The travel screw of a laboratory coating machine is turned by a 1 kg servo motor, 60 mm square, which needs a mount on the machine's steel bed; 60 machines are built a year. Measured from the shaft's axis at the motor's face, the motor has a 50 mm spigot, 3 mm high, and four 5.5 mm holes on a 70 mm circle; the bed's top lies 25 mm below, with a notch 64 mm wide under the motor and up to 12 mm in front of the face, and M6 threads at 40 mm to each side, 6 mm in front of the face. A 32 mm coupling ends 14 mm in front of the face, the moving carriage comes to 17 mm from it before it meets a rubber buffer, which the motor's rated torque of 0.64 N m squeezes by 4.5 mm, and the motor's peak torque is 1.9 N m.

This bracket has to hold the motor in line with the screw in a space only 17 mm deep. A plate 12 mm thick leaves 5 mm to the carriage, and 0.5 mm once rated torque has squeezed the buffer. Peak torque, three times as high, would drive the carriage against the plate, so the drive's torque must be limited to 0.64 N m before the machine runs. It is milled from 6061 aluminium, with motor face and spigot bore cut in one holding, so that the motor sits square to its axis.

The motor is 60 mm square but its axis is only 25 mm above the bed, so the plate's lower edge dips 6 mm into the notch, with 1 mm free at each side. That gives the motor a full face, 62 mm square, to sit on. The 50 mm bore runs right through for the shaft and leaves 6 mm of metal at its sides.

Two feet, 15 mm wide and 20 mm high, stand on the bed outside the notch. Their screws are 80 mm apart, so the peak torque loads them with only 1.9 / 0.08 = 24 N. The 3 mm root radius stays clear of the 10 mm screw heads.

The model, in CadQuery:

```python
"""Motor bracket. The origin lies on the shaft's axis in the face toward the carriage; the motor's face is at y = 12."""

import cadquery as cq

PITCH = {5: 0.8}
CLEARANCE = {6: 6.6}
LEAD_IN, ROOT_R = 0.5, 3

# Catalogue sizes of a square servo motor
SERVO_FLANGE, SERVO_CIRCLE, SERVO_SPIGOT = 7, 70, 50

AXIS_H = 25
BRACKET_T, BRACKET_HALF, BRACKET_WING, BRACKET_WING_H = 12, 31, 46, 20

foot = -AXIS_H
wing_top = foot + BRACKET_WING_H
side = [(BRACKET_HALF, -BRACKET_HALF), (BRACKET_HALF, foot), (BRACKET_WING, foot), (BRACKET_WING, wing_top),
        (BRACKET_HALF, wing_top), (BRACKET_HALF, BRACKET_HALF)]

# Plate with the spigot bore, chamfered on the motor's side
bracket = (
    cq.Workplane("XZ")
    .polyline(side + [(-x, z) for x, z in side[::-1]]).close()
    .extrude(-BRACKET_T)
    .cut(cq.Workplane("XZ").circle(SERVO_SPIGOT / 2).extrude(-BRACKET_T))
    .faces(">Y").edges("%CIRCLE").chamfer(LEAD_IN)
)

# Roots of the wings
bracket = (
    bracket.edges("|Y")
    .edges(cq.selectors.BoxSelector((-BRACKET_HALF - 1, -1, wing_top - 1),
                                    (BRACKET_HALF + 1, BRACKET_T + 1, wing_top + 1)))
    .fillet(ROOT_R)
)

# Clearance holes for the bracket screws, M6 x 30
bracket = bracket.cut(
    cq.Workplane("XY", origin=(0, BRACKET_T / 2, wing_top))
    .pushPoints([(-40, 0), (40, 0)])
    .circle(CLEARANCE[6] / 2)
    .extrude(-30)
)

# Tapped holes for the travel motor screws, M5 x 16
# Threads that run five pitches past the screws' tips, and so right through the plate
bracket = bracket.cut(
    cq.Workplane("XZ", origin=(0, BRACKET_T + SERVO_FLANGE, 0))
    .polarArray(SERVO_CIRCLE / 2, 45, 360, 4)
    .circle(5 / 2)
    .extrude(16 + 5 * PITCH[5])
)

result = bracket
```
